Two side plates at the top of a lift mast must be tied together, and this part does it. It also holds the fixed ends of the lifting chains.

- The side plates' inner faces are 779 mm apart.
- Datum: the mast rails' centre line. The side plates reach back to 327 mm behind it and are 138 mm high there.
- Hoses hang in front of the part; their rear sides are 242 mm behind the datum.
- Two chains pull up with 13 kN each, 282.5 mm either side of the middle and 234 mm behind the datum, through lugs fixed to the part's front and to the side plates.
- Painted steelwork, indoors; 200 a year.

The chains pull near the ends, 107 mm from each side plate, but also ahead of the part, so it is bent and twisted together. A closed section suits both. A hot-finished 100 x 60 x 8 mm tube in S355 stands with its 100 mm side upright.

Bending is at most 13 kN x 107 mm = 1.39 kN·m. With a modulus of about 52 cm³ that gives 27 MPa. The lugs take some of the twist straight into the side plates.

The tube is 60 mm deep: its front face is 255 mm behind the rails' centre line, some 12 mm clear of the hoses, and its rear face lies 12 mm inside the side plates' edge.

The space would allow 70 mm, which would lower the bending stress only to 24 MPa. But 100 x 70 mm is not a stock size of tube, and 156 m a year is too little for a special rolling.

It is sawn square to 779 mm and welded between the plates. It has no holes.

CAD program (CadQuery, mm):

```python
"""Top beam. It lies along z, from one side plate's inner face to the other's; x points forward and y down.
The origin is at half the section's height, 290 mm behind the mast rails' centre line."""

import cadquery as cq

OUTER_Y = 389.5
BEAM_SECTION = (60, 100, 8, 12)
BEAM_FRONT = 35  # the front face, ahead of the origin


def block(width, height, length, radius):
    return cq.Workplane("XY").box(width, height, length, centered=(True, True, False)).edges("|Z").fillet(radius)


def hollow_section(section, length):
    width, height, wall, radius = section
    outer = block(width, height, length, radius)
    inner = block(width - 2 * wall, height - 2 * wall, length, radius - wall)
    return outer.cut(inner)


beam = hollow_section(BEAM_SECTION, 2 * OUTER_Y)

result = beam.translate((BEAM_FRONT - BEAM_SECTION[0] / 2, 0, 0))
```
